This piston pushes a spindle's drawbar to release the cutter, with up to 420 N, and carries an earthing carbon. From its front end rearward, in mm: a 10 mm guide bore runs from 0 to 5, and a 32 mm bore from 16.7 to a fixed plate at 23.5. It moves 1.3 forward until it meets the step at 16.7. Air at up to 6 bar acts from behind and must not pass either bore. A second piston's rod, 7 mm across at its end, bears on the rear face: it stops the return with that face at 22.5, and adds its push. A return spring, 16 mm outside and 12 mm inside, presses on it at 18. A push pad with an M5 x 0.5 stem, 5 long beyond the front end, screws in. Behind the stem the carbon's 4 mm collar reaches 9 and needs 1 mm more to lift, with a 2.8 mm spring behind it that ends at 15.5. The charge flows through the piston to the return spring. Each spindle has one, so 1,000 a year are needed.

Rod and head are one turned piece of 6061-T6, left uncoated so that the charge can pass from carbon to return spring. The head is 31.85 mm across and 4.5 mm thick, and the rod 9.9 mm. Both run with a little play, and an O-ring in each does the sealing. From groove floor to bore there is 1.35 mm for a 1.5 mm cord, a light squeeze that keeps the drag low.

The head's front face lies at 18 mm, so it travels 1.3 mm to the step. The same face seats the return spring.

The hole from the front is stepped: M5 x 0.5 for the pad, 4.5 mm down to 10 mm for the carbon's collar, then 3 mm to 15.5 mm for its spring. It ends blind, which keeps the air out. Between thread and seal groove the wall is 1.15 mm, and 420 N over 22 mm² gives 19 MPa.

The part in build123d (millimetres):

```python
"""Front piston. The Z_ stations count from the spindle's nose; the solid has z = 0 on its own front end, which is station Z_ROD."""

from build123d import *

EDGE = 0.3
PAD_THREAD = (5, 0.5)
RELIEF = 1
GLAND_W = 2
GLAND_DEPTH = 1.25
SLIDING_DEPTH = 1.35
BEARING_B = 6
PILOT_L = 3
Z_REAR_BEARING = 109
Z_CUP = Z_REAR_BEARING + BEARING_B
Z_REAR_THREAD = Z_CUP + PILOT_L + RELIEF
DISC_T = 0.4
DISC_CONE = 0.1
DISC_PAIRS = 14
SEAT_T = 1.4  # seat under the drawbar's disc springs
NUT_L = 6
Z_SHAFT_END = Z_REAR_THREAD + 4.5
Z_DISCS = Z_SHAFT_END + SEAT_T
Z_NUT = Z_DISCS + DISC_PAIRS * (2 * DISC_T + DISC_CONE)
Z_NUT_END = Z_NUT + NUT_L
PAD_GAP = 0.5
BORE = 32
ROD = 10
PISTON_T = 4.5
PAD_T = 2
PAD_STEM = 5.5
SHIM_T = 0.5  # chosen to set the pad's gap
PLAY = 0.15  # of the head in its bore, on the diameter
Z_PAD = Z_NUT_END + PAD_GAP
Z_SHIM = Z_PAD + PAD_T
Z_ROD, Z_PAD_END = Z_SHIM + SHIM_T, Z_SHIM + PAD_STEM
Z_PISTON = 164.5
Z_REAR_ROD = Z_PISTON + PISTON_T
CARBON_COLLAR_L = 1.5
CARBON_WEAR = 2.5
CARBON_LIFT = 1
BRUSH_COIL = 2.8
BRUSH_SPRING = 6.5
Z_CARBON_END = Z_PAD_END + CARBON_WEAR + CARBON_COLLAR_L


def steps(start, *rows, inside=False):
    """Points (diameter, z) of a turned outline from rows (diameter or a cone's two, end station, front chamfer, rear chamfer)."""
    points, z, way = [], 0, 2 if inside else -2
    for d, end, front, rear in [(*row, 0, 0)[:4] for row in rows]:
        (a, b), end = d if isinstance(d, tuple) else (d, d), end - start
        points += [(a + way * front, z), (a, z + front), (b, end - rear), (b + way * rear, end)]
        z = end
    return list(dict.fromkeys((round(d, 3), round(z, 3)) for d, z in points))


def bores(start, *rows):
    return steps(start, *rows, inside=True)


def core_hole(thread):
    return round(thread[0] - thread[1], 2)


def gland(d, z, sealed, depth=GLAND_DEPTH):
    """Two rows: a land of diameter d, and an O-ring groove from z that seals in a bore."""
    return (d, z, EDGE), (sealed - 2 * depth, z + GLAND_W)


Z_ROD_SEAL = 148.6
Z_PISTON_SEAL = Z_REAR_ROD - (PISTON_T + GLAND_W) / 2
FRONT_PISTON_OUT = steps(Z_ROD, *gland(ROD - 0.1, Z_ROD_SEAL, ROD, SLIDING_DEPTH), (ROD - 0.1, Z_PISTON),
                         *gland(BORE - PLAY, Z_PISTON_SEAL, BORE, SLIDING_DEPTH), (BORE - PLAY, Z_REAR_ROD, 0, EDGE))
FRONT_PISTON_IN = bores(Z_ROD, (PAD_THREAD[0], Z_PAD_END + 1), (core_hole(PAD_THREAD), Z_CARBON_END + CARBON_LIFT), (BRUSH_COIL + 0.2, Z_CARBON_END + BRUSH_SPRING), (0, Z_REAR_ROD))


def section(outside, inside=None):
    """Half the section of a round piece."""
    inside = inside or [(0, outside[0][1]), (0, outside[-1][1])]
    with BuildSketch(Plane.XZ) as sketch:
        Polygon(*[(d / 2, z) for d, z in outside + inside[::-1]], align=None)
    return sketch.sketch


outside = FRONT_PISTON_OUT
inside = FRONT_PISTON_IN

with BuildPart() as piece:
    revolve(section(outside, inside), Axis.Z)

result = piece.part
```
